We need the piece that closes the back of an SC plug, seats the ferrule's spring and anchors the cable's yarn. Positions run back from the plug's front, in mm.

- Frame in front: bore 4.6, then from 13.3 a fork 4.7 wide, open above and below, ending at 16.4. Each cheek has a window from 13.3 to 14.6, 3.2 high. Nothing may stand above 5.5 overall.
- Spring: 3.5 outside; its rear end sits at 16.0.
- Ferrule holder: 4.4 flange with its back at 9.7, to be stopped after 1.0 of retreat; 2.3 stem reaching 16.6 at rest.
- Crimp sleeve: covers 17 to 22, bore 4.6 when open and 4.22 when closed on yarn and tail.

The cable pulls back with 44 N and must not twist the piece in the frame. Yearly need: 200,000.

Spring and frame leave a ring between 3.5 and 4.6 diameter. A 4.5 barrel with a 3.7 pocket fits, with a wall of 0.4. That wall also stops the flange, and the tail must not creep under a crimp, so the piece is free-cutting brass C360, turned from bar and nickel-plated.

The barrel starts at 10.7, exactly 1.0 behind the flange. The pocket ends at 16.0, and a 2.6 bore lets the stem pass.

A ramp rises to a 5.4 collar. Two flats, milled 4.6 apart behind x 14.6, leave a barb on each side for the windows and stop rotation in the 4.7 fork. The barbs bear on about 1.26 mm2 together, so 44 N gives 35 MPa on the frame.

The tail is 4.3 in diameter, to be knurled for the yarn, and chamfered at its end so that the sleeve slides on.

CAD program (FreeCAD, mm):

```python
"""SC rear body."""

import FreeCAD as App
import Part
from FreeCAD import Vector

SC_FRAME_L = 16.4
SC_FLANGE_X = (7.6, 9.7)
SC_RETREAT = 1
SC_BARREL_D, SC_POCKET_D, SC_POCKET_END, SC_BODY_BORE = 4.5, 3.7, 16, 2.6
SC_BARB_D = 5.4
SC_BARB_X = (13.4, 14.6)
SC_FLATS = 4.6
SC_TAIL_D, SC_TAIL_END = 4.3, 22


def turned(*outline):
    """Revolves an outline of (x, diameter) about the plug's axis."""
    points = [Vector(x, d / 2, 0) for x, d in outline]
    face = Part.Face(Part.makePolygon(points + points[:1]))
    return face.revolve(Vector(0, 0, 0), Vector(1, 0, 0), 360)


front = SC_FLANGE_X[1] + SC_RETREAT
body = turned(
    (front, SC_POCKET_D), (SC_POCKET_END, SC_POCKET_D), (SC_POCKET_END, SC_BODY_BORE), (SC_TAIL_END, SC_BODY_BORE),
    (SC_TAIL_END, SC_TAIL_D - 0.6), (SC_TAIL_END - 0.3, SC_TAIL_D), (SC_FRAME_L, SC_TAIL_D), (SC_FRAME_L, SC_BARB_D),
    (SC_BARB_X[1] - 0.3, SC_BARB_D), (SC_BARB_X[0], SC_BARREL_D), (front, SC_BARREL_D),
)

# flats in the frame's fork, which leave two barbs
flats = [
    Part.makeBox(SC_FRAME_L - SC_BARB_X[1], 2, SC_BARB_D, Vector(SC_BARB_X[1], y, -SC_BARB_D / 2))
    for y in (-SC_FLATS / 2 - 2, SC_FLATS / 2)
]

result = body.cut(flats)
Part.show(result)
```
